A clockwork tune must keep its tempo while the spring weakens. This part spins on the train's fastest shaft and brakes it by rubbing inside a fixed cup, but only above a set speed. It is also where the train is stopped.

Heights in mm from the shaft's collar, on which the part sits:
- Shaft: 1.5 in diameter up to 3.0, then a cone to 0.9 at 3.3. Collar 4 across.
- Cup: plastic, 13.6 inside, from 0.3 to its roof at 3.8.
- Braking should begin between 1,500 and 1,800 rpm, with no contact below.
- Stop: a 1.2 wire, square to the shaft, its axis at 2.8 and 4.5 beside the shaft's. When it is pushed in, its end stands 2.7 short of the shaft's centre line; withdrawn, 5.7. It must catch the part within half a turn, without catching on the braking parts.
- Driving torque about 0.1 N mm. Indoor use, 50,000 a year.

Pivoted weights with springs would be several tiny parts. Moulded in chloroprene rubber, hub, arm, links and weights are one piece, and rubber also rubs well.

A straight arm, 1.6 mm wide, crosses the hub. From each tip a link about 2 mm wide leads to a weight shaped like a segment of the circle, whose other end is free. The two are alike by half a turn, so the rotor is balanced. At 12.8 mm across it has 0.4 mm to the cup. Each weight has some 65 mm³, or 0.085 g, and at 1,650 rpm pulls outward with about 0.01 N. Whether that closes the gap depends on the rubber's stiffness, so the speed has to be timed on samples.

Height separates the two jobs. The weights are 1.9 mm high and pass 0.3 under the wire. Arm and hub are 3.3 high, so the wire meets an arm tip every half turn.

The 1.3 mm bore grips the 1.5 mm shaft.

CAD program (OpenSCAD, mm):

```openscad
// Rotor. A stop arm with two weights on thin links, which swing out and rub the brake cup. The shaft's collar is at z = 15.2.

$fn = 96;

WORM_SEAT = 1.5;
ROTOR_Z = [15.2, 18.5];
ROTOR_R = 6.4;
WEIGHT_H = 1.9;  // the weights are meant to touch their cup from 1650 rpm
LINK = 2;

arm = 1.6;
height = ROTOR_Z[1] - ROTOR_Z[0];
eps = 0.01;

module weight() {
    linear_extrude(WEIGHT_H)
        polygon([
            [-ROTOR_R, 1.8], [-2, 1.8], [-1, 2.7],
            [ROTOR_R - LINK - 0.5, 2.7], [ROTOR_R - LINK, 0], [ROTOR_R + 1, 0],
            [ROTOR_R + 1, ROTOR_R + 1], [-ROTOR_R, ROTOR_R + 1]
        ]);
}

module envelope() {
    translate([0, 0, -eps])
        cylinder(r = ROTOR_R, h = height + 2 * eps);
}

module bore() {
    translate([0, 0, -2 * eps])
        cylinder(d = WORM_SEAT - 0.2, h = height + 4 * eps);
}

translate([0, 0, ROTOR_Z[0]])
    difference() {
        intersection() {
            union() {
                translate([-ROTOR_R - 0.5, -arm / 2, 0])
                    cube([2 * ROTOR_R + 1, arm, height]);
                cylinder(r = 1.7, h = height);
                for (a = [0, 180])
                    rotate(a) weight();
            }
            envelope();
        }
        bore();
    }
```
